A shutter covers the melt of an evaporation source until the film may start. Its disc hangs from a hub at the end of an arm, and the arm swings with an upright post by 45° in about half a second. This brief is for the arm.

Post and hub stand 164.4 mm apart, axis to axis. The post is 14 mm across and the hub 26 mm. Both will be bored right through to suit the arm, and each has an M5 screw that presses down into its bore. Disc and hub together weigh 0.30 kg. At assembly the fitter must be able to level the disc and centre it over the melt.

The arm is level and lies 60 mm above the melt's rim, in high vacuum. It collects metal and is taken out for blasting. We build 20 machines a year, with one such arm in each.

The arm only has to carry a light disc and let it be adjusted. A plain round rod does both: it slides in its bores to set the reach and turns in them to level the disc, until the two screws fix it. It is sawn from 6 mm stainless 304 rod and deburred, with no machining. Stainless suits the vacuum and stands blasting.

The load is 0.30 × 9.81 = 3 N, at 157 mm from the post's surface. The rod's section modulus is 21 mm³, so the stress is 3 × 157 / 21 = 22 MPa. The hub sinks by about 0.3 mm, which does not matter to a shutter.

The rod is 190.4 mm long. That covers the 164.4 mm between the axes and lets it stand out 5 mm behind the post and 1 mm beyond the hub, so both screws press on full metal.

CAD program (CadQuery, mm):

```python
"""Gun shutter arm."""

from math import hypot
import cadquery as cq

GUN_PIVOT = (124, 108)
GUN_ARM = hypot(*GUN_PIVOT)


def make_gun_shutter_arm():
    return cq.Workplane("YZ", origin=(-12, 0, 0)).circle(6 / 2).extrude(GUN_ARM + 26)


result = make_gun_shutter_arm()
```
